When a toy dinosaur roars, the inside of its open mouth glows red. One piece is wanted for everything that the child sees in there: palate, throat and tongue.

Datum: the throat peg's axis, on the middle plane. Forward and up are positive, in mm.

- The two head halves close on the piece from left and right. Each has three pegs, 2.2 to 2.3 across, at (0, 0), (12.2, 8.6) and (10, -12.5). They reach in from shoulders 8.2 off the middle plane to 4 off it.
- The upper jaw is nearly level; the lower one falls forward at about 47°.
- A 3 mm red LED behind the throat has its tip at (0.4, 4.5) and points forward and 20° down.
- The piece may reach 22.7 forward.
- It carries no load beyond a finger's touch.
- 100,000 a year.

One lamp has to light three surfaces, so they are one continuous strip: level along the palate, round the throat and down the tongue. The strip is about 1.4 mm thick, and passes just under 1 mm in front of the LED's tip.

Clear polystyrene, tinted red, carries the light, moulds cheaply and is stiff. It is brittle, which is acceptable for a piece that is enclosed by the head and hardly loaded.

Three eyes of 4.4 mm sit on the strip's hidden side and slip over the pegs. Their bores are 2.3 mm in the middle and widen outward, so the head closes without forcing. The piece is 16.2 mm wide between shoulders 16.4 mm apart, and needs no screw or glue.

It is injection moulded, parted on its middle plane with draft to both sides, and gated on the rear eye, where the mark can't be seen.

The part in CadQuery (millimetres):

```python
"""Mouth insert. Palate, throat and tongue in one translucent strip, lit from behind.

Drawn in the whole toy's frame: X runs rearward, Y up, and Z to the toy's left from the middle plane.
The brief's datum, the throat peg's axis, stands at X -72.8, Y 124.
"""

import math
import cadquery as cq

RIB_DRAFT = 0.7  # ribs, bosses and bores, degrees

MOUTH_HALF = 8.2
INSERT = [(-95.2, 129.7), (-78, 129.5), (-75, 127), (-76.2, 123.2), (-88.2, 110.2), (-87.2, 109.2), (-74.9, 122.4), (-73.3, 127.4), (-77.5, 130.9), (-95.2, 131.1)]
INSERT_EYES, INSERT_EYE_D, INSERT_PIN_D = [(-85, 132.6), (-72.8, 124), (-82.8, 111.5)], 4.4, 2.2


def tan(degrees):
    return math.tan(math.radians(degrees))


def contour(points, inset=0):
    """The corners of a closed outline, drawn in by inset."""
    flat = [cq.Vector(*p) for p in points]
    sides = list(zip(flat, flat[1:] + flat[:1]))
    turn = math.copysign(1, sum(a.cross(b).z for a, b in sides))
    normals = [cq.Vector(0, 0, turn).cross(b - a).normalized() for a, b in sides]
    moved = [p + (m + n) * (inset / (1 + m.dot(n)))
             for p, m, n in zip(flat, normals[-1:] + normals, normals)]
    return [(p.x, p.y) for p in moved]


def prism(points, height, draft=RIB_DRAFT):
    """An outline at the middle plane, carried to height and narrowing on the way."""
    return (
        cq.Workplane("XY")
        .polyline(points).close()
        .workplane(offset=height)
        .polyline(contour(points, height * tan(draft))).close()
        .loft(ruled=True)
    )


def posts(at, d, height, draft=RIB_DRAFT):
    """Round posts of diameter d at the middle plane, narrowing upward (or widening, with a negative draft)."""
    post = cq.Solid.makeCone(d / 2, d / 2 - height * tan(draft), height)
    return cq.Workplane("XY").pushPoints(at).eachpoint(post)


result = (
    prism(INSERT, MOUTH_HALF - 0.1, 0.6)
    .union(posts(INSERT_EYES, INSERT_EYE_D, MOUTH_HALF - 0.1))
    .cut(posts(INSERT_EYES, INSERT_PIN_D + 0.1, MOUTH_HALF, -RIB_DRAFT))
    .mirror("XY", union=True)
)
```
